Tools bolt to this part at the end of a small robot arm, and it turns them. Heights count from the driving servo's front face. The servo's serrated shaft, 8 mm across with 18 teeth, one of them double, stands 9 mm high. Two 17 x 26 x 5 mm bearings lie from 5 to 10 and from 13.5 to 18.5 mm, in a fixed housing that ends level with the upper one; an M16 x 1 ring nut, 3 mm thick, draws their inner rings together from below. The tool's face is at 52.5 mm and follows ISO 9409-1-40-4-M6: four M6 on a 40 mm circle, a 25 mm pilot 6 mm deep, and a 6 mm pin on the same circle. The fixed casing round it ends at 42.7 mm and is 54.8 mm across. Tool and load weigh 1 kg and put about 1.7 N m of tilt on the bearings; the servo stalls at 3.4 N m. 1,200 a year.

Thread, bearing seats and tool pilot share one axis, so I turn the whole part from 6061-T6 bar rather than join a flange to a shaft. The upper bearing's seat is 17.01 mm, a light press; the lower one is 16.99, because the nut has to slide that ring up to set the preload. A 19.5 mm shoulder takes the nut's pull.

The serration is broached 8 mm deep from the lower end, and an 8.5 mm bore behind it gives the broach its way out.

At the upper bearing the shaft has 452 mm³ against bending, so 1.7 N m makes under 4 MPa. Above it the stem can be hollow: 25.5 mm outside, 21.5 inside.

The flange is 54 mm across, in line with the casing instead of the standard's 50, and starts 0.8 mm beyond it. Its 9 mm give each M6 one and a half diameters of thread. The pin's hole is reamed to 6.02 mm. Seats, thread and serration are masked when the part is anodised, since the coating would change their fits.

The part in FreeCAD (millimetres):

```python
"""Tool flange. Z = 0 is the top of the 5 mm plate between servo and bearing housing, so it lies 5 mm above the servo's front face; the tool's face is at z = 47.5."""

import math
import FreeCAD as App
import Part
from FreeCAD import Vector

FLANGE_L = 65.5
LEAD_IN = 0.5
SPLINE_D = 8
SPLINE_ROOT = 7.2
SPLINE_TEETH = 18
SPLINE_L = 9
SEAT_GRIP, SEAT_PLAY = 0.01, 0.01  # M7 in the housing, k6 in the upper bearing, g6 in the lower one, which the nut moves. Seats, thread and spline are masked from anodising
RUN_OUT = 1.8
HUB_START, HUB_GAP = 1, 0.5  # above the servo's front face; between a hub's collar and the housing's top
SMALL_BEARING_D, SMALL_BEARING_B, SMALL_BEARING_RIB, SMALL_BEARING_SHOULDER = 17, 5, 3.5, 19.5  # 61803: bore, width; the housing's rib between the pair; the hub's shoulder
SMALL_NUT_M = 16  # 0.7 N m on the nut gives 220 N, which keeps the pair tight to 2.3 N m of tilt
SMALL_FOOT = 0
SMALL_TOP = SMALL_FOOT + 2 * SMALL_BEARING_B + SMALL_BEARING_RIB
SMALL_BORE = 8.5
SMALL_FACE = 13
WRIST_T = 5
FLANGE_D, FLANGE_T, FLANGE_STEM, FLANGE_BORE, FLANGE_FLOOR = 54, 9, 25.5, 21.5, 3
FLANGE_PCD, FLANGE_PILOT, FLANGE_PILOT_L, FLANGE_DOWEL = 40, 25, 6, 6  # ISO 9409-1-40-4-M6
FLANGE_H = FLANGE_L - SMALL_FACE - WRIST_T


def ring_of(pcd):
    """Four holes on a bolt circle, between the axes."""
    side = pcd / 2 * math.sqrt(0.5)
    return [(x, y) for x in (-side, side) for y in (-side, side)]


def turned(*outline):
    """A solid turned about Z from (radius, z) corners; a third number chamfers that corner."""
    corners = [Vector(p[0], 0, p[1]) for p in outline]
    points = []
    for i, p in enumerate(outline):
        corner = corners[i]
        if len(p) > 2:
            for neighbour in (corners[i - 1], corners[(i + 1) % len(corners)]):
                way = neighbour - corner
                points.append(corner + way * (p[2] / way.Length))
        else:
            points.append(corner)
    section = Part.Face(Part.makePolygon(points + points[:1]))
    return section.revolve(Vector(0, 0, 0), Vector(0, 0, 1), 360)


def drilled(points, d, z0, z1):
    return [Part.makeCylinder(d / 2, abs(z1 - z0), Vector(x, y, min(z0, z1))) for x, y in points]


def bore(d, z0, z1, lead_in=LEAD_IN):
    """A pilot bore with a lead-in at z0."""
    way = math.copysign(lead_in, z1 - z0)
    return turned((0, z0), (d / 2 + lead_in, z0), (d / 2, z0 + way), (d / 2, z1), (0, z1))


def spline_corners():
    """The serration's tips and roots in turn; the root on +X is left out."""
    corners = []
    for k in range(1, 2 * SPLINE_TEETH):
        r, angle = (SPLINE_D if k % 2 else SPLINE_ROOT) / 2, math.pi * k / SPLINE_TEETH
        corners.append((r * math.cos(angle), r * math.sin(angle)))
    return corners


def spline_socket(z0, z1):
    """A hub's broached hole, with its lead-in at z0."""
    points = [Vector(x, y, z0) for x, y in spline_corners()]
    socket = Part.Face(Part.makePolygon(points + points[:1])).extrude(Vector(0, 0, z1 - z0))
    lead_in = SPLINE_D / 2 + 0.3
    return socket.fuse(Part.makeCone(lead_in, 0, lead_in, Vector(0, 0, z0))).removeSplitter()


SMALL_COLLAR_FOOT = SMALL_TOP + HUB_GAP


def small_shaft(thick):
    """A small joint's shaft, from its end in a plate so thick up to its shoulder: the nut's thread, the seats of both bearings, and the shoulder."""
    low, high = (SMALL_BEARING_D - SEAT_PLAY) / 2, (SMALL_BEARING_D + SEAT_GRIP) / 2
    return [
        (SMALL_NUT_M / 2, HUB_START - thick, 0.7),
        (SMALL_NUT_M / 2, SMALL_FOOT + RUN_OUT),
        (low, SMALL_FOOT + RUN_OUT, 0.25),
        (low, SMALL_FOOT + SMALL_BEARING_B),
        (high, SMALL_TOP - SMALL_BEARING_B),
        (high, SMALL_TOP),
        (SMALL_BEARING_SHOULDER / 2, SMALL_TOP),
        (SMALL_BEARING_SHOULDER / 2, SMALL_COLLAR_FOOT),
    ]


FLANGE_OUTSIDE = [*small_shaft(WRIST_T), (FLANGE_STEM / 2, SMALL_COLLAR_FOOT, 0.3), (FLANGE_STEM / 2, FLANGE_H - FLANGE_T), (FLANGE_D / 2, FLANGE_H - FLANGE_T, 0.5), (FLANGE_D / 2, FLANGE_H, 0.5)]
FLANGE_INSIDE = [(FLANGE_PILOT / 2, FLANGE_H, LEAD_IN), (FLANGE_PILOT / 2, FLANGE_H - FLANGE_PILOT_L), (FLANGE_BORE / 2, FLANGE_H - FLANGE_PILOT_L)]
FLANGE_PIN, FLANGE_PIN_HOLE = (FLANGE_PCD / 2, 0), FLANGE_DOWEL + 0.02

floor, spline_end = SMALL_COLLAR_FOOT + FLANGE_FLOOR, SPLINE_L - WRIST_T
flange = turned((0, HUB_START - WRIST_T), *FLANGE_OUTSIDE, *FLANGE_INSIDE, (FLANGE_BORE / 2, floor), (SMALL_BORE / 2, floor), (SMALL_BORE / 2, spline_end), (0, spline_end))
flange = flange.cut(spline_socket(HUB_START - WRIST_T, spline_end))
flange = flange.cut(drilled(ring_of(FLANGE_PCD), 6, FLANGE_H, FLANGE_H - FLANGE_T))
flange = flange.cut(bore(FLANGE_PIN_HOLE, FLANGE_H, FLANGE_H - FLANGE_T).translated(Vector(*FLANGE_PIN, 0)))

result = flange.removeSplitter()
Part.show(result)
```
